The main circuit board of our inspection ball lies open on the deck, where tools get dropped during service. Cover it, and earth the cover.

Datum is the board's centre, x across and y along its 58 × 108 mm. Three M3 standoffs end 30 mm above the board at (−18, −29), (−18, 23) and (15, −5). An earth lead from the board comes up under (−7, −29). The battery leads come up at y ±49.5 and bend over outwards: at y ±51 they are still 6 mm below the standoffs' tops, from y ±57 on only 3.7 mm. Higher up, a mast frame comes within 31 mm of the datum on the −x side, and the cover must lift out past it.

The back battery's spare charging plug, 9 mm thick, has to be parked on top. It stays wired to the battery, and its 5.5 mm contact comes bare. The plug lies at −73° to x and is held at (−5, 11) by a cable tie 2.5 mm wide.

The air may turn damp. Twenty a year.

Stainless sheet, 1 mm thick, is stiff enough to shed a dropped screwdriver. It needs no paint, so the earthing screw finds bare metal. Laser cutting and two bends make it without tooling.

The plate is 56 × 102 mm, which covers nearly the whole board and passes the mast frame with about 3 mm to spare. Both short edges are bent down as lips that stiffen it across. They reach 4.5 mm below the standoffs' tops, and so end about 1.5 mm above the battery leads; deeper lips would rub on them. The inside bend radius is 1 mm.

Three 3.4 mm holes meet the standoffs, and three points seat without rocking. A fourth takes the earthing screw.

The parked plug is tied down through two slots, 4 × 2 mm, 11 mm apart and square to the plug, so the tie hugs its sides. Left bare, its live contact would lie 1.75 mm above the earthed plate, where a dropped tool could short the battery. So a push-on cap of soft PVC, with a 5.5 mm bore and a 1 mm wall, goes over the whole contact before the plug is parked, and stays on while it lies there. The cap clears the plate by 0.75 mm, so the plug still lies flat.

The part in build123d (millimetres):

```python
"""Board cover. x and y start at the board's centre, z at the standoffs' tops, 30 mm above the board.
Only MAIN_BOARD_X and JACK_AT, the plug's cable end, are measured from the hull's middle."""

from build123d import *

CLEAR = {2: 2.4, 3: 3.4, 4: 4.5, 5: 5.5, 6: 6.6}
MAIN_BOARD_X = 56
COVER_W, COVER_L, COVER_T, COVER_BEND_R = 56, 102, 1, 1
COVER_LIP = 5.5  # its edge ends above the packs' leads
COVER_HOLES, BOND_HOLE = [(-18, -29), (-18, 23), (15, -5)], (-7, -29)  # three like screws on standoffs
JACK_D = 9  # the parked plug, whose live contact wears an insulating cap
JACK_AT = (44, 34)
JACK_TURN = -73
TIE_W, TIE_T, TIE_AT = 2.5, 1, 24  # a cable tie holds that plug down on the cover
TIE_SEAT = Pos(JACK_AT[0] - MAIN_BOARD_X, JACK_AT[1]) * Rot(0, 0, JACK_TURN) * Pos(TIE_AT, 0)  # on the cover


def tie_slots():
    with BuildSketch() as slots:
        with Locations(TIE_SEAT), GridLocations(0, JACK_D + 2 * TIE_T, 1, 2):
            RectangleRounded(TIE_W + 1.5, 2 * TIE_T, 0.5)
    return slots.sketch


with BuildPart() as cover:
    with BuildSketch(Plane.YZ) as section:
        with Locations((0, COVER_T)):
            Rectangle(COVER_L, COVER_LIP, align=(Align.CENTER, Align.MAX))
        fillet(section.vertices().group_by(Axis.Y)[-1], COVER_BEND_R + COVER_T)
        with Locations((0, -COVER_LIP)):
            RectangleRounded(COVER_L - 2 * COVER_T, 2 * COVER_LIP, COVER_BEND_R, mode=Mode.SUBTRACT)
    extrude(amount=COVER_W / 2, both=True)
    with Locations(*COVER_HOLES, BOND_HOLE):
        Hole(CLEAR[3] / 2)
    extrude(tie_slots(), COVER_T, mode=Mode.SUBTRACT)

result = cover.part
```
